- Holds the front end of a thin cable tube in the root of a robot's forearm, concentric with the forearm's roll axis.
- Datum: a milled face inside the forearm, cast aluminium, 99 x 63 mm with 28 mm corners.
- A bore of 58 mm runs back from this face; a reducer's output lies 13 mm behind it.
- Eight M5 screws join forearm and reducer here, at 8 kN each. They stand on a 72 circle, at 15° and 45° to each side of the long axis, and bear from the datum's side.
- Tube: 34.98 mm outside, 33 inside. It comes from behind and must not slide forward.
- A torch cable and four leads leave through the tube and bend away at once. A plastic liner, 32.6 mm outside, parts them; it runs on through the flange and ends 5 mm in front of the datum.
- 300 a year.

An M5 head on bare aluminium would press with 8000 / 33 mm² = 242 MPa, which cast aluminium doesn't bear for long. So the flange goes under all eight heads and serves as their washer too. That asks for steel: C45, milled.

The plate is 84 x 60 mm and 5 thick, with 18 mm corners. The outermost heads just stay on it, and it fits the milled face with 1.5 mm to spare above and below. It needs no screws of its own.

A pilot of 58 mm, 11 long, centres it in the forearm and ends 2 mm short of the reducer. The tube is pressed into a bore 0.03 mm under its size. With the pilot's length and part of the plate, that bore is 13 mm long; less its lead-in and the 1 mm chamfer on the tube's end, it grips 11.5 mm.

In front a 3 mm lip with a 33 mm opening stops the tube and lets the liner through. Its edge is rounded by 2 mm, so that the four leads bend over the lip and not over the tube's thin end. The torch cable meets the lip on one side only; elsewhere it bends over the liner's front edge, which is square as drawn. That edge must be rounded by 1 mm before the liner is made.

The part in build123d (millimetres):

```python
"""Tube flange. The forearm's milled face lies at z = 298; +z looks forward, and x runs along the plate's long side."""

import math
from math import cos, radians, sin
from typing import NamedTuple
from build123d import *

FIT = 0.04
LEAD = 0.5  # lead-in chamfer
CLEAR = {3: 3.4, 4: 4.5, 5: 5.5, 6: 6.6, 8: 9, 10: 11, 12: 13.5}  # clearance holes


class Wave(NamedTuple):
    d: float
    flange: float
    bolt_circle: float
    screw: int
    body: float
    depth: float
    face: float
    length: float
    bore: float
    shaft: float
    output: float
    output_circle: float
    output_holes: int
    output_screw: int
    input: float
    input_circle: float
    input_screw: int
    dowel: float  # angle of the dowel hole in the output's screw circle

    @property
    def tail(self):
        return self.face + 1 - self.length


WAVE_4 = Wave(147, 11, 132, 5, 115, 32.5, 25, 65.5, 36, 44, 97, 72, 12, 5, 54, 45, 4, 345)
CAP_X = 71
TUBE_4 = (35, 33)
TUBE_4_GRIP = 0.03
TUBE_FLANGE, TUBE_FLANGE_PILOT, TUBE_LIP = (84, 60, 18, 5), (58, 11), 3  # under the root screws: width, height, corner, thickness; its pilot; the rounded lip that stops the tube
ROOT_X = 282
ROOT_T = 14
ROOT_FACE = ROOT_X + ROOT_T + 2
CUT = Mode.SUBTRACT
UP = (Align.CENTER, Align.CENTER, Align.MIN)


def polar(r, angle):
    return r * cos(radians(angle)), r * sin(radians(angle))


def spin(profile, on=Plane.XY, mode=Mode.ADD):
    """Revolves (radius, height) corners about the plane's normal; a third number rounds that corner."""
    with BuildSketch(mode=Mode.PRIVATE) as half:
        Polygon(*[p[:2] for p in profile], align=None)
        for r, h, radius in (p for p in profile if len(p) > 2):
            fillet(half.vertices().sort_by_distance((r, h, 0))[0], radius)
    upright = Plane(on.origin, x_dir=on.x_dir, z_dir=-on.y_dir)
    return revolve(upright * half.face(), Axis(on.origin, on.z_dir), mode=mode)


def rounds(d, start, end, on=Plane.XY, at=((0, 0),), mode=Mode.ADD):
    """Cylinders between two heights above a plane."""
    with Locations(on.offset(min(start, end))), Locations(*at):
        Cylinder(d / 2, abs(end - start), align=UP, mode=mode)


def holes(d, start, end, on=Plane.XY, at=((0, 0),)):
    rounds(d, start, end, on, at, CUT)


def seat(d, mouth, floor, on=Plane.XY, over=0):
    """A bore with a lead-in at its mouth; over clears what stands above the mouth."""
    way = math.copysign(1, floor - mouth)
    rim = [(d / 2 + LEAD, mouth - way * over)] if over else []
    spin([(0, mouth - way * over), *rim, (d / 2 + LEAD, mouth), (d / 2, mouth + way * LEAD), (d / 2, floor), (0, floor)], on, CUT)


def prism(sketch, start, end, on=Plane.XY, mode=Mode.ADD, taper=0):
    """Extrudes a sketch between two heights above a plane."""
    return extrude([on.offset(start) * f for f in sketch.faces()], abs(end - start), dir=on.z_dir * math.copysign(1, end - start), taper=taper, mode=mode)


def oblong(w, h, r, at=((0, 0),)):
    with BuildSketch(mode=Mode.PRIVATE) as s:
        with Locations(*at):
            RectangleRounded(w, h, r)
    return s.sketch


ROOT_SCREWS = [polar(WAVE_4.output_circle / 2, a) for side in (0, 180) for a in range(side - 45, side + 46, 30)]
TUBE_4_SPAN = (CAP_X - 1, ROOT_FACE + TUBE_FLANGE[3] - TUBE_LIP)
TUBE_4_D = TUBE_4[0] - FIT / 2  # the tube's outside diameter

(pilot, long), face, bore = TUBE_FLANGE_PILOT, ROOT_FACE + TUBE_FLANGE[3], TUBE_4[1] / 2
with BuildPart() as p:
    prism(oblong(*TUBE_FLANGE[:3]), ROOT_FACE, face)
    spin([(0, ROOT_FACE - long), ((pilot - FIT) / 2 - LEAD, ROOT_FACE - long), ((pilot - FIT) / 2, ROOT_FACE - long + LEAD), ((pilot - FIT) / 2, ROOT_FACE), (0, ROOT_FACE)])
    seat(TUBE_4_D - TUBE_4_GRIP, ROOT_FACE - long, TUBE_4_SPAN[1])
    spin([(0, TUBE_4_SPAN[1]), (bore, TUBE_4_SPAN[1]), (bore, face, 2), (bore + 3, face), (bore + 3, face + 1), (0, face + 1)], mode=CUT)
    holes(CLEAR[5], ROOT_FACE, face, at=ROOT_SCREWS)

result = p.part
```
